A lamp screws onto the 1/4-20 stud of a ball head, and would go on turning when someone swings it round. This part sits on the same stud and is tightened by hand against the lamp's underside to keep it facing one way. From the ball's centre, the stud's thread starts at 14 mm and the lamp's flat underside lies at 23.5 mm. The stud can lie over at a right angle, and the head's side is then 13.5 mm from the ball's centre, so the part must stay clear of it. A steel jam nut, 11.1 mm across flats and 4 mm high, is available for the thread. We need 50,000 a year, cheap and plain to look at.

Between the lamp at 23.5 mm and the head at 13.5 mm there are 10 mm. A disc 8 mm high uses them and still clears the head by 2 mm when the stud lies over.

A plastic thread would wear under repeated jamming, so the disc is ABS moulded round the steel nut. The nut sits in the middle of the height with 2 mm of plastic above and below, and can't fall out or turn.

The diameter is 27 mm, enough to tighten between finger and thumb. A solid disc of that size would sink and cool slowly, so I core a ring 5.8 mm deep from below. It leaves a 2 mm rim, a 2.2 mm top and about 1.8 mm round the nut's corners. The top stays closed and flat where it meets the lamp, with a 0.6 mm round at its edge.

The model, in FreeCAD:

```python
"""Jam disc. Its origin is the middle of its underside, 15.5 mm from the ball's centre; the lamp is toward +z."""

import math

import FreeCAD as App
import Part
from FreeCAD import Vector

DRAFT = 0.6
UNC_HOLE = 6.6
UNC_AF, UNC_JAM_NUT = 11.1, 4
DISC_D = 27
DISC_H = 8
DISC_NUT_Z = (DISC_H - UNC_JAM_NUT) / 2

disc = Part.makeCone(DISC_D / 2, DISC_D / 2 - DISC_H * math.tan(math.radians(2 * DRAFT)), DISC_H)
top_edges = [e for e in disc.Edges if all(v.Z > DISC_H - 0.01 for v in e.Vertexes)]
disc = disc.makeFillet(0.6, top_edges)

# cored from below
points = [
    Vector(8.2, 0, 0),
    Vector(DISC_D / 2 - 2, 0, 0),
    Vector(DISC_D / 2 - 2.1, 0, DISC_H - 2.2),
    Vector(8.3, 0, DISC_H - 2.2),
]
core = Part.Face(Part.makePolygon(points + points[:1])).revolve(Vector(0, 0, 0), Vector(0, 0, 1), 360)

# moulded over its nut
nut_r = UNC_AF / 2 / math.cos(math.pi / 6)
points = [
    Vector(nut_r * math.cos(i * math.pi / 3), nut_r * math.sin(i * math.pi / 3), DISC_NUT_Z)
    for i in range(6)
]
nut = Part.Face(Part.makePolygon(points + points[:1])).extrude(Vector(0, 0, UNC_JAM_NUT))

hole = Part.makeCylinder(UNC_HOLE / 2, DISC_H + 2, Vector(0, 0, -1))

disc = disc.cut(core).cut(nut).cut(hole)

result = disc
Part.show(result)
```
